Rear end plate of a servo motor. Datum: shaft axis and the body's rear face, z rearward, mm.

- Body: seat 25 diameter, 2.6 deep; O-ring 29.5 x 1 on the face.
- Bearing sleeve: steel, 20 u6, 7.4 long, from z = -2.2, pressed in; 51 N radially. The 6 mm shaft passes on. Behind the bearing a wave washer, 17.8 outside, presses on the plate at z = 5.2 with 20 N.
- Two M3 screws at (-16.7, 16.7) and (16.7, -16.7), heads at z = 7. Round each, a steel tube in the plastic body, 4.4 outside, ends at z = 0; it bears the screw's force and brings the earth.
- Encoder frame on z = 10: pilot 15.85 diameter, 2 long; M2 screws at radius 12.1, 40°, 140° and 270°, entering 3.6. An earthed shield, 33.8 outside, stands round it.
- Cover gasket on z = 7, opening 34.6; M2.5 screws at (-17.1, 10), (10.8, -17.1), (-17.1, -10.8), (17.1, 10.8), entering 4.3.
- Keep 5 mm key ways open at (16.26, 16.26) and (-16.26, -16.26); stay within 42 mm square.
- Up to 95 °C, IP65; 120,000 a year.

Bearing, encoder and seals must share one axis. A380 is die-cast to the outline, and the fits are then turned. Paint covers the outside, while machined faces stay bare to pass the earth.

The plate is 7 mm thick. A 24.94 mm spigot, 2.2 mm long, centres it and stops short of the seat's floor, so the joint closes on its face. The O-ring groove starts at 30 mm and stretches the ring, which keeps it in place during assembly. At 0.78 mm deep it squeezes the cord by about a fifth.

The sleeve's bore is 20 H7, so u6 leaves at least 0.020 mm of grip; a 70 K rise takes 0.015 mm of it.

A platform 34.4 mm across and 3 mm high carries frame and shield and fits inside the gasket's opening. Its 16 mm register centres the frame. Three pockets, 3 mm deep, thin the metal between the screw ribs. Two recessed corners leave the key ways open.

The part in CadQuery (millimetres):

```python
"""Rear bracket."""

import math
import cadquery as cq

FRAME = 40
HALF = FRAME / 2
CAST_DRAFT = 1.5
CORE_DRAFT = 3
CAST_R = 0.6
LEAD_IN = 0.3
REAR_BEARING = (6, 17, 6)
SLEEVE_D = 20
REAR_BEARING_Z = 47.6
WAVE_GAP = 1
BODY_END_Z = 49.4
RECESS = 12.4
RECESS_R = 3.8
BOLT_AT = 16.7
BOLTS = [(-BOLT_AT, BOLT_AT), (BOLT_AT, -BOLT_AT)]
SPIGOT_D = 25
SPIGOT_H = 2.2
SPIGOT_PLAY = 0.06
SEAL_DEPTH = 0.78
SEAL_GROOVE_W = 1.5
SEAL_GROOVE_D = 30  # stretches the O-ring, so that it stays in the bracket
BRACKET_T = 7
SLEEVE_Z = BODY_END_Z - SPIGOT_H
SLEEVE_L = REAR_BEARING_Z + REAR_BEARING[2] + WAVE_GAP - SLEEVE_Z
REAR_HALF, REAR_TOP, REAR_RECESS, REAR_CORNER_R = 19.7, 20.7, 13.7, 1
DRUM_R, SCREW_BOSS_R = 20, 2.9
SCREW_OUT, SCREW_HIGH, SCREW_LOW = 17.1, 10, 10.8
COVER_SCREWS = [(-SCREW_OUT, SCREW_HIGH), (SCREW_LOW, -SCREW_OUT), (-SCREW_OUT, -SCREW_LOW), (SCREW_OUT, SCREW_LOW)]
BRACKET_HOLE_D, TAP_DEPTH, DRILL_DEPTH = 3.4, 5, 5.7
PLATFORM_D, PLATFORM_H, REGISTER_D, PASSAGE_D = 34.4, 3, 16, 6.6
POCKET_R, POCKET_DEPTH, RIB_W = (10.8, 15.2), 3, 5
FRAME_SCREW_R, FRAME_SCREW_ANGLES = 12.1, (40, 140, 270)  # uneven, so that the frame fits one way only
COVER_SCREW = (2.5, 0.45, 28, 4.5, 1.7, [(5, 0.5), (4.8, 0.6)])
FRAME_SCREW = (2, 0.4, 5, 4, 1.6, [])


def circle_of(radius, angles):
    return [(radius * math.cos(math.radians(a)), radius * math.sin(math.radians(a))) for a in angles]


def slope(angle):
    return math.tan(math.radians(angle))


def outline(corners):
    """A sketch through corners (x, y, radius)."""
    sketch = cq.Sketch().polygon([c[:2] for c in corners + corners[:1]])
    for x, y, radius in corners:
        if radius:
            sketch = sketch.reset().vertices(cq.selectors.NearestToPointSelector((x, y, 0))).fillet(radius)
    return sketch.reset()


def revolved(points):
    """A half section (radius, z), revolved about the axis."""
    return cq.Workplane("XZ").polyline(points).close().revolve(360, (0, 0, 0), (0, 1, 0))


def tap_drill(screw):
    return round(screw[0] - screw[1], 2)


def tapped_hole(screw, thread, drilled):
    """The room of a blind tapped hole, from z = 0 down."""
    major, minor = screw[0] / 2, tap_drill(screw) / 2
    return revolved([(0, 0), (major, 0), (major, -thread), (minor, -thread), (minor, -drilled), (0, -drilled - minor * slope(20))])


def rear_corners():
    """The section in which bracket, gasket and cover meet."""
    h, r = REAR_HALF, REAR_CORNER_R
    return [(h, -h, r), (h, REAR_RECESS, 0.9), (RECESS, REAR_RECESS, RECESS_R), (RECESS, REAR_TOP, r),
            (-h, REAR_TOP, r), (-h, -REAR_RECESS, 0.9), (-RECESS, -REAR_RECESS, RECESS_R), (-RECESS, -h, r)]


def rear_prism(height, draft):
    """That section with its drum and two screw bosses, drawn up or down from z = 0."""
    drum = cq.Workplane("XY").circle(DRUM_R).extrude(height, taper=draft)
    bosses = cq.Workplane("XY").pushPoints(COVER_SCREWS[:2]).circle(SCREW_BOSS_R).extrude(height, taper=draft)
    return (
        cq.Workplane("XY")
        .placeSketch(outline(rear_corners()))
        .extrude(height, taper=draft)
        .union(drum)
        .union(bosses)
    )


def bracket_blank():
    """The plate of the rear bracket as it is cast, from z = 0 at the body."""
    def recess(z):
        share, far = z / BRACKET_T, HALF + 5
        side, edge = RECESS - 0.3 + 0.25 * share, RECESS + (REAR_RECESS - RECESS - 0.05) * share
        return outline([(side, edge, RECESS_R), (far, edge, 0), (far, far, 0), (side, far, 0)]).moved(cq.Location((0, 0, z)))

    ramp = cq.Workplane("XY").placeSketch(recess(0), recess(BRACKET_T)).loft(ruled=True)
    lean = REAR_TOP - HALF - 0.05
    top_trim = (
        cq.Workplane("YZ")
        .polyline([(HALF - lean, -BRACKET_T), (HALF + 2 * lean, 2 * BRACKET_T), (FRAME, 2 * BRACKET_T), (FRAME, -BRACKET_T)])
        .close()
        .extrude(FRAME, both=True)
    )
    return (
        rear_prism(-BRACKET_T, CAST_DRAFT)
        .translate((0, 0, BRACKET_T))
        .cut(ramp)  # the recesses narrow toward the cover's screws
        .cut(ramp.rotate((0, 0, 0), (0, 0, 1), 180))
        .cut(top_trim)
    )


def bracket_pockets():
    ribs = [
        cq.Location((x, y, 0), (0, 0, 1), angle)
        for (x, y), angle in zip(circle_of(FRAME_SCREW_R, FRAME_SCREW_ANGLES), FRAME_SCREW_ANGLES)
    ]
    return (
        cq.Sketch()
        .push([cq.Location((0, 0, 0), (0, 0, 1), FRAME_SCREW_ANGLES[0])])  # both circles start within a rib
        .circle(POCKET_R[1])
        .circle(POCKET_R[0], mode="s")
        .push(ribs)
        .rect(2 * RIB_W, RIB_W, mode="s")
        .reset()
        .vertices()
        .fillet(1.5)
        .reset()
    )


def pocket_cores():
    """The three pockets under the encoder frame, from z = 0 down."""
    return (
        cq.Workplane("XY")
        .placeSketch(bracket_pockets())
        .extrude(-POCKET_DEPTH, taper=CORE_DRAFT)
        .faces("<Z")
        .edges()
        .fillet(CAST_R)
    )


def make_rear_bracket():
    top, spigot, seat = BRACKET_T + PLATFORM_H, (SPIGOT_D - SPIGOT_PLAY) / 2, SLEEVE_D / 2
    floor = SLEEVE_L - SPIGOT_H
    seal_groove = (
        cq.Workplane("XY")
        .circle(SEAL_GROOVE_D / 2 + SEAL_GROOVE_W)
        .circle(SEAL_GROOVE_D / 2)
        .extrude(SEAL_DEPTH)
    )
    bore = revolved([(0, -SPIGOT_H), (seat + LEAD_IN, -SPIGOT_H), (seat, LEAD_IN - SPIGOT_H), (seat, floor), (PASSAGE_D / 2, floor),
                     (PASSAGE_D / 2, BRACKET_T), (REGISTER_D / 2, BRACKET_T), (REGISTER_D / 2, top - LEAD_IN), (REGISTER_D / 2 + LEAD_IN, top),
                     (0, top)])
    bracket = (
        bracket_blank()
        .union(cq.Workplane("XY").circle(spigot).extrude(-SPIGOT_H))
        .union(cq.Workplane("XY", origin=(0, 0, BRACKET_T)).circle(PLATFORM_D / 2).extrude(PLATFORM_H))
        .faces("<Z or >Z")
        .edges()
        .chamfer(LEAD_IN)
        .cut(pocket_cores().translate((0, 0, top)))
        .cut(seal_groove)
        .cut(bore)
        .cut(cq.Workplane("XY").pushPoints(BOLTS).circle(BRACKET_HOLE_D / 2).extrude(BRACKET_T))
    )
    cover_hole = tapped_hole(COVER_SCREW, TAP_DEPTH, DRILL_DEPTH)
    for x, y in COVER_SCREWS:
        bracket = bracket.cut(cover_hole.translate((x, y, BRACKET_T)))
    frame_hole = tapped_hole(FRAME_SCREW, TAP_DEPTH, DRILL_DEPTH)
    for x, y in circle_of(FRAME_SCREW_R, FRAME_SCREW_ANGLES):
        bracket = bracket.cut(frame_hole.translate((x, y, top)))
    return bracket


result = make_rear_bracket()
```
